- Seat for a drone's left front leg, a flat spring that leaves the belly sideways.
- Datum: in the plane of the seat's face on top of the leg, on the leg's middle line, 38 inboard of the rib at the wing joint; x outboard, y aft, z up, in mm.
- Leg: 4 thick, 30 wide at its end x = −96, 52 wide at x = −38. Beyond that it must bend freely. Two M5 screws from below at x = −78, y = ±8, with nuts 8 across flats.
- Belly skin: 0.9 thick and curved, below and around the seat; the leg's end lies in a recess of it.
- Frame across the body: 3 thick, front face at y = 0, lower edge at z = 12 over the seat; 7.2 holes at (−82, 26) and (−34, 26) in x and z.
- Rib at the wing joint: inner face at x = 38.
- Hard landing: up to 1.2 kN upward, and 66 N m in the leg at x = −38.
- Grass, grit, rain. 150 a year.

The leg's moment becomes a pair of forces: its edge pushes up at x = −38 while the screws hold its end at x = −78. Over 40 mm, 66 N m makes 1,650 N, shared by two M5 screws.

So the seat has a solid bar 5 mm wide just inside x = −38, over which the leg bends, and pads at the screws with 6 mm of nylon under the nuts. Hexagonal pockets keep the nuts from turning. Elsewhere the floor is 3.5 mm with 1.5 mm walls, and a 6 mm rib lies under the frame that stands on it.

The walls run down to the belly's curved surface and leave 1 mm round the leg. A lap 4 mm wide is bonded inside the skin and closes the recess.

A 2 mm plate rises 28 mm against the frame, with two slightly tapered 7 mm pegs into its holes; an ear is bonded to the rib. Sintered PA12 gives recess, pockets and pegs in one piece without tools.

The model, in CadQuery:

```python
"""Left leg saddle."""

import math
import cadquery as cq

UP, DOWN = 1, -1
RIM = 0.7  # each skin stands square for this height at the parting: half the trailing edge's thickness
BOND = 0.15  # glue line between a skin and what it covers
PLY = 3
MOUTH = 0.4
CLEAR = {2.2: 2.5, 3: 3.4, 4: 4.5, 5: 5.5}  # clearance holes by screw size
FRONT_RIM = [(0, 0), (30, 0), (64, 33), (85, 87), (110, 143), (151, 202), (192, 248), (220, 274), (236, 281), (250, 286), (330, 314)]
REAR_RIM = [(0, 1407), (24, 1407), (44, 1362), (70, 1255), (95, 1115), (105, 980), (119, 860), (139, 790), (165, 749), (199, 728), (228, 722), (248, 724), (330, 732)]
BODY_ROWS = [
    (0, 0, 2, 80, 0, 2, 80), (0, 20, 2, 80, 10, 2, 80), (30, 45, 2.1, 80, 27, 2, 76), (85, 65, 2.3, 84, 49, 2.3, 78),
    (150, 80, 2.5, 88, 70, 3, 93), (220, 92, 2.9, 98, 86, 4, 107), (310, 102, 3.2, 108, 100, 4.6, 120), (450, 109, 3.3, 112, 107, 4.8, 126),
    (620, 103, 3, 106, 106, 4.8, 126), (740, 86, 2.6, 93, 93, 4.1, 114), (830, 71, 2.2, 84, 81, 3.4, 106), (960, 58, 2.1, 81, 65, 2.8, 100),
    (1100, 49, 2.1, 84, 52, 2.5, 92), (1240, 42, 2.2, 80, 42, 2.3, 80), (1360, 36, 2, 80, 35, 2, 80), (1407, 22, 2, 80, 22, 2, 80), (1407, 0, 2, 80, 0, 2, 80)]
BODY_REACH = 320  # the body's loft runs out to here, and is trimmed at the wing joints
HUMP, HUMP_BLEND = 195, 38  # half width of back and belly between the wings, and the run over which they leave the rim
BODY_WALL = 0.9
LEG_Y = 325
LEG_CORNER = 3
FLANGE = [(-96, 30), (-38, 52)]  # x and width of the leg's flange, from its end; it is widest where it leaves its saddle
LEG_SCREWS = [(-78, -8), (-78, 8)]
LEG_BLOCK, LEG_WALL, LEG_FLOOR = (76, 30, 24), 2, (3.5, 6)  # floor: its thickness, and that under the nuts
SADDLE_H, SADDLE_WALL, SADDLE_LAP, SADDLE_PLATE_H, SADDLE_EAR = 12, 1.5, 4, 28, (18, 22)  # the front legs' seats
SADDLE_PEGS, SADDLE_WINDOW, SADDLE_WINDOW_AT = [(-82, 26), (-34, 26)], (46, 14), (4, 27)
LEG_PEG = 7
LEG_NUT = (8, 4.7)
LEG_TOP = -26  # a front leg's flange has 9 of room to spring up under the wing
ROOT_X = 247
WING = dict(lead=285, trail=724, foil={UP: (0.15, 0.58), DOWN: (0.063, 0.45)}, straight=0.72)


def cos(degrees):
    return math.cos(math.radians(degrees))


def curve(points):
    return cq.Edge.makeSpline(points, parameters=list(range(len(points))))


def faired(rows, times):
    """Close rows on the smooth curve that the given rows steer, from the first to the last."""
    for _ in range(times):
        middles = [[(u + v) / 2 for u, v in zip(a, b)] for a, b in zip(rows, rows[1:])]
        corners = [[(u + 6 * v + w) / 8 for u, v, w in zip(a, b, c)] for a, b, c in zip(rows, rows[1:], rows[2:])] + [rows[-1]]
        rows = [rows[0], *(row for pair in zip(middles, corners) for row in pair)]
    return rows


def between(rows, column, value):
    """The row in which a rising column has that value."""
    low, high = 0, len(rows)
    while low < high:
        middle = (low + high) // 2
        if value < rows[middle][column]:
            high = middle
        else:
            low = middle + 1
    k = min(max(low, 1), len(rows) - 1)
    a, b = rows[k - 1], rows[k]
    t = min(max((value - a[column]) / (b[column] - a[column] or 1), 0), 1)
    return [u + t * (v - u) for u, v in zip(a, b)]


def evenly(profile, marks, count):
    """Marks at which profiles lie at even steps along their face: a loft through uneven ones bulges."""
    profiles, run = [profile(mark) for mark in marks], [0]
    for a, b in zip(profiles, profiles[1:]):
        run.append(run[-1] + sum((p - q).Length for p, q in zip(a, b)))
    return [between(list(zip(marks, run)), 1, run[-1] * k / count)[0] for k in range(count + 1)]


def arch(points, side, skirt):
    """A half section through points, with skirts that run a little outward to beyond the parting."""
    out = (points[0] - points[-1]).normalized() * 0.05
    feet = [cq.Vector(p.x, p.y, -side * skirt) + out * (way * (skirt + side * p.z)) for p, way in ((points[-1], -1), (points[0], 1))]
    lines = [cq.Edge.makeLine(a, b) for a, b in zip([points[-1], *feet], [*feet, points[0]])]
    return cq.Wire.assembleEdges([curve(points), *lines])


def lofted(grid, side, depth, skirt, axis):
    """The half body under profiles that follow each other along an axis, a depth under their face."""
    rows, last = [], len(grid) - 1
    for i, row in enumerate(grid):
        across = [b - a for a, b in zip(grid[max(i - 1, 0)], grid[min(i + 1, last)])]
        along = [b - a for a, b in zip([row[0], *row], [*row[1:], row[-1]])]
        steps = [u.cross(v).normalized() * (side * depth) for u, v in zip(across, along)]
        if i in (0, last):
            steps = [step + axis * (steps[len(row) // 2] - step).dot(axis) for step in steps]
        rows.append([p - step for p, step in zip(row, steps)])
    return cq.Solid.makeLoft([arch(row, side, skirt) for row in rows])


def foil(panel, share, side):
    """Height of a section's face at a share of its chord, in chords."""
    share, (slope, bluntness) = min(max(share, 0), 1), panel["foil"][side]
    return slope * (1 - share) * (1 - max(1 - share / panel["straight"], 0) ** 3) ** bluntness


# The faired rows, and the faired rim: its front, its rear, and all of it in the order of y
BODY_LINES = faired(BODY_ROWS, 7)
FRONT_LINE, REAR_LINE = faired(FRONT_RIM, 7), faired(REAR_RIM, 7)
RIM_LINE = FRONT_LINE + [p for p in REAR_LINE[::-1] if p[0] < ROOT_X - 12]


def body_edges(x):
    return tuple(between(rim, 0, abs(x))[1] for rim in (FRONT_LINE, REAR_LINE))


def body_width(y):
    return max(between(RIM_LINE, 1, y)[0], 0.001)


def body_height(x, y, side):
    """The hump of back or belly: round where the rim is narrow, and run out into the wing's section where it is wide."""
    row, rim = between(BODY_LINES, 0, y), body_width(y)
    high, full, shoulder = row[1:4] if side == UP else row[4:]
    hump = min(rim, HUMP) - max(HUMP_BLEND - abs(rim - HUMP), 0) ** 3 / (6 * HUMP_BLEND**2)
    flare = (0.48**3 + (math.log(0.5) / math.log(1 - min(shoulder / hump, 0.9999) ** full)) ** 3) ** (1 / 3)
    share = max(1 - (abs(x) / hump) ** full, 0) ** flare
    lead, trail = body_edges(x)
    wing = (WING["trail"] - WING["lead"]) * foil(WING, (y - lead) / (trail - lead), side)
    return RIM + share * high + (1 - share) * wing


def body_profile(x, side):
    lead, trail = body_edges(x)
    ys = [lead + (trail - lead) * (1 - math.cos(math.pi * k / 40)) / 2 for k in range(41)]
    return [cq.Vector(x, y, side * (body_height(x, y, side) if 0 < k < 40 else RIM)) for k, y in enumerate(ys)]


def body_grid(side):
    cuts = evenly(lambda x: body_profile(x, side), range(BODY_REACH + 1), 36)
    return [body_profile(x, side) for x in [-x for x in cuts[:0:-1]] + cuts]


def body_half(side, depth=0.0, skirt=3, reach=BODY_REACH):
    """The upper or lower half of the body out to x = ±reach, a depth under its outside."""
    return lofted([row for row in body_grid(side) if abs(row[0].x) < reach + 0.1], side, depth, skirt, cq.Vector(1, 0, 0))


LEG_PLACE = cq.Vector(ROOT_X - PLY - LEG_BLOCK[0] / 2, LEG_Y, LEG_TOP)


def saddle_plan(grow, z0, z1):
    """Round the end of a front leg's flange, up to where it leaves its saddle."""
    (end, narrow), (edge, wide) = FLANGE
    half = [(edge + max(grow - SADDLE_WALL - 1, 0), wide / 2 + grow), (end - grow, narrow / 2 + grow)]
    return (
        cq.Workplane("XY", origin=(0, 0, z0))
        .polyline(half + [(x, -y) for x, y in half[::-1]])
        .close()
        .extrude(z1 - z0)
        .edges("|Z")
        .fillet(LEG_CORNER + grow)
    )


def belly(depth):
    return cq.Workplane(obj=body_half(DOWN, depth, reach=200).translate(LEG_PLACE * -1))


def make_left_leg_saddle():
    # Holds the end of a front leg's flange in a recess of the belly, and leaves the rest free to spring. The leg frame stands on it; its plate is pegged and bonded to that frame, and its ear to the stub rib
    (end, _), (edge, _), rib = *FLANGE, LEG_BLOCK[0] / 2
    rim = 1 + SADDLE_WALL

    # lap on the shell
    lap = (
        saddle_plan(rim + SADDLE_LAP, -60, SADDLE_H)
        .intersect(belly(BODY_WALL + BOND))
        .cut(belly(BODY_WALL + BOND + SADDLE_WALL))
    )
    saddle = (
        saddle_plan(rim, -60, SADDLE_H)
        .intersect(belly(0))
        .union(lap)
        .union(saddle_plan(rim, 0, SADDLE_H))
        .cut(saddle_plan(1, -60, 0))
    )

    bend = cq.Workplane("XY").center(edge, 0).rect(10, 80).extrude(2 * SADDLE_H)  # the bar over which the leg bends
    spine = cq.Workplane("XY").center(edge, 0).rect(200, 2 * PLY).extrude(2 * SADDLE_H)  # under plate and frame
    saddle = saddle.cut(saddle_plan(1, LEG_FLOOR[0], LEG_FLOOR[0] + SADDLE_H).cut(bend).cut(spine))

    # Pads that stand on the leg's seat, and what is cut out of them for the nuts and screws
    pads = cq.Workplane("XY").pushPoints(LEG_SCREWS).box(14, 18, LEG_FLOOR[1] + 4, centered=(True, True, False))
    screws = cq.Workplane("XY").pushPoints(LEG_SCREWS).circle(CLEAR[5] / 2).extrude(LEG_FLOOR[1])
    nuts = (
        cq.Workplane("XY", origin=(0, 0, LEG_FLOOR[1]))
        .pushPoints(LEG_SCREWS)
        .polygon(6, (LEG_NUT[0] + 0.2) / cos(30))
        .extrude(6)
    )
    saddle = saddle.union(pads).cut(nuts).cut(screws)
    for x, y in LEG_SCREWS:
        saddle = saddle.cut(cq.Workplane(obj=cq.Solid.makeCone(CLEAR[5] / 2 + MOUTH, CLEAR[5] / 2, MOUTH, cq.Vector(x, y, 0))))

    plate = (
        cq.Workplane("XZ")
        .moveTo((end + rib) / 2, SADDLE_H + SADDLE_PLATE_H / 2)
        .rect(rib - end, SADDLE_PLATE_H)
        .moveTo(*SADDLE_WINDOW_AT)
        .slot2D(*SADDLE_WINDOW)
        .extrude(LEG_WALL)
    )
    ear = cq.Workplane(
        "XY", origin=(rib - LEG_WALL, -SADDLE_EAR[0], SADDLE_H + SADDLE_PLATE_H - SADDLE_EAR[1])
    ).box(LEG_WALL, *SADDLE_EAR, centered=False)
    saddle = saddle.union(plate).union(ear)
    for x, z in SADDLE_PEGS:
        peg = cq.Solid.makeCone(LEG_PEG / 2, LEG_PEG / 2 - 0.1, PLY, cq.Vector(x, 0, z), cq.Vector(0, 1, 0))
        saddle = saddle.union(cq.Workplane(obj=peg))
    return saddle


result = make_left_leg_saddle()
```
